A quadcopter's electronics bay needs a tail wall that holds the battery's inlet and lets cooling air through. It stands between two 2 mm plates whose facing surfaces are 40 mm apart; other pieces clamp the plates, and the wall must not hold them off. Measured from the wall's middle, both plates have slots 23 × 1.7 mm with round ends at 41 mm to each side, and the lower plate has another at the middle. Arm joints limit the length to 116 mm. The inlet is an XT90 panel plug with a 21 × 10.5 mm body, centred 10 mm above the lower plate, and two M3 screws 30 mm apart. Plugging in by hand pushes and pulls it with up to about 50 N. 1,000 are needed a year.

The wall carries little except the plug, so 1.5 mm phenolic laminate, routed flat, is enough. It is 108 mm long and 39.6 mm high; the missing 0.4 mm keeps it out of the clamped stack. Tabs 21 mm long and 1.8 mm high enter the plates without standing proud.

The third tab sits directly under the inlet. Without it, the plug's 50 N would bend the lower edge over the 61 mm between the outer tabs. A 1.5 mm cutter leaves a radius in every inside corner, so a small round relief at each tab's root lets the shoulders seat.

The inlet's opening is 0.4 mm larger than its body each way. Four vents, 7 × 32 mm, stand two on each side of it. The nearest leaves 2.4 mm of sheet beside the inlet's screw hole.

The model, in CadQuery:

```python
"""Rear wall."""

import cadquery as cq

M3_CLEAR = 3.2
BELLY = 160  # floor to the underside
BOTTOM_T = 2
BAY_FLOOR = BELLY + BOTTOM_T
WALL_T, WALL_H = 1.5, 39.6
TAB_L, TAB_H, TAB_RELIEF = 21, 1.8, 0.8
END_L = 108
END_TAB = 41
END_VENTS = 6
END_PITCH = 15
VENT_W, VENT_H, VENT_Z = 7, 32, 21
INLET_Z, INLET_W, INLET_H, INLET_SCREW_Y = 172, 21, 10.5, 15  # XT90 panel plug


def add_tab(outline, x, y, d):
    """Draw a tab at (x, y); d is 1 along the bottom edge, -1 back along the top."""
    a, r, h = d * TAB_L / 2, d * TAB_RELIEF, d * TAB_H
    return (
        outline.lineTo(x - a - 2 * r, y)
        .threePointArc((x - a - r, y + r), (x - a, y))  # lets the tab seat
        .lineTo(x - a, y - h)
        .lineTo(x + a, y - h)
        .lineTo(x + a, y)
        .threePointArc((x + a + r, y + r), (x + a + 2 * r, y))
    )


def spaced(count, pitch):
    return [(k - (count - 1) / 2) * pitch for k in range(count)]


outline = cq.Workplane("XY").moveTo(-END_L / 2, 0)
for x in (-END_TAB, 0, END_TAB):  # the middle one takes the push and pull on the plug
    outline = add_tab(outline, x, 0, 1)
outline = outline.lineTo(END_L / 2, 0).lineTo(END_L / 2, WALL_H)
for x in (END_TAB, -END_TAB):
    outline = add_tab(outline, x, WALL_H, -1)
wall = outline.lineTo(-END_L / 2, WALL_H).close().extrude(WALL_T)

vents = [x for x in spaced(END_VENTS, END_PITCH) if abs(x) > INLET_SCREW_Y]
vent_slots = (
    cq.Workplane("XY")
    .pushPoints([(x, VENT_Z) for x in vents])
    .slot2D(VENT_H, VENT_W, 90)
    .extrude(WALL_T)
)

# cut-out of the XT90 panel plug
inlet_y = INLET_Z - BAY_FLOOR
inlet = (
    cq.Workplane("XY")
    .box(INLET_W + 0.4, INLET_H + 0.4, WALL_T, centered=(True, True, False))
    .edges("|Z")
    .fillet(1.5)
    .translate((0, inlet_y, 0))
)
screws = (
    cq.Workplane("XY")
    .pushPoints([(INLET_SCREW_Y, inlet_y), (-INLET_SCREW_Y, inlet_y)])
    .circle(M3_CLEAR / 2)
    .extrude(WALL_T)
)

result = wall.cut(vent_slots).cut(inlet).cut(screws)
```
